- Leads water from a spray pipe to a nozzle beside a robot: 2.5 litres a minute at 4 bar.
- Distances from the pipe's axis, outward:
  - stainless pipe, 20 across, wall 2
  - an upright stainless strip, 2 thick, from 16 to 18, which is to help carry the nozzle
  - a brass elbow with an M14 × 1.5 internal thread, mouth at 32, thread 12 deep
- The nozzle stands 79 above this part's axis. Branches push it outward with up to 100 N.
- The joint with pipe and strip is never undone; the elbow is.
- Pond water, frost in store.
- 30 a year.

The part is a pipe stub and a bracket at once, since a branch on the nozzle bends it by 100 × 79 = 7,900 Nmm. The thread sets the outside: 14 all along, so the bar needs no step.

A 7 bore lets 2.5 l/min through at 1.1 m/s, so little pressure is lost, and leaves 2.6 of wall under the thread. There the bending stress is 7,900 / 157 = 50 MPa, easy for 304. The same steel as pipe and strip allows it to be welded to both, and the strip then takes the bending off the thin pipe.

The length is 37. The inner end starts 5 from the pipe's axis. Along the pipe that is 3 inside its wall; above and below, where the wall curves away, the end sits 2.1 deep in it and stops 1.1 short of the inner face. That still holds it in the hole while it is welded from outside. The outer end reaches 42, so 10 of the elbow's thread engages. The thread is cut 12 long, with a 1 mm chamfer to start it.

All of it is done on a lathe from bar.

The part in build123d (millimetres):

```python
"""Nipple, along z: z = 0 is its inner end, 5 from the pipe's axis, and z points outward."""

from functools import cache
from math import acos, sin, tan
from build123d import *

nipple_d = 14
nipple_bore = 7
nipple_x = (5, 42)


def corner_points(points, k, reach):
    before, here, after = (Vector(*points[i % len(points)]) for i in (k - 1, k, k + 1))
    return here + (before - here).normalized() * reach, here + (after - here).normalized() * reach


def rounded_corner(points, k, r):
    """Start, middle and end of the arc of radius r in corner k."""
    here = Vector(*points[k])
    a, b = (p - here for p in corner_points(points, k, 1))
    half = acos(a.dot(b)) / 2
    return here + a * (r / tan(half)), here + (a + b).normalized() * (r / sin(half) - r), here + b * (r / tan(half))


def outline(plane, *corners):
    """A closed sketch through corners (x, y), or (x, y, radius) where they are round."""
    points = [c[:2] for c in corners]
    arcs = [rounded_corner(points, k, c[2]) if len(c) > 2 else (Vector(*c),) for k, c in enumerate(corners)]
    with BuildSketch(plane) as sketch:
        with BuildLine():
            for arc, following in zip(arcs, arcs[1:] + arcs[:1]):
                if len(arc) > 1:
                    ThreePointArc(*arc)
                if (arc[-1] - following[0]).length > 1e-6:
                    Line(arc[-1], following[0])
        make_face()
    return sketch.sketch


def half_section(*corners):
    """The sketch of a turned piece: corners (radius, z), or (radius, z, chamfer)."""
    points = [c[:2] for c in corners]
    broken = [corner_points(points, k, c[2]) if len(c) > 2 else (Vector(*c),) for k, c in enumerate(corners)]
    return outline(Plane.XZ, *[(p.X, p.Y) for pair in broken for p in pair])


nipple_l = nipple_x[1] - nipple_x[0]


@cache
def make_nipple():
    with BuildPart() as nipple:
        revolve(half_section((nipple_bore / 2, 0), (nipple_d / 2, 0, 0.3), (nipple_d / 2, nipple_l, 1), (nipple_bore / 2, nipple_l)))
    return nipple.part


result = make_nipple()
```
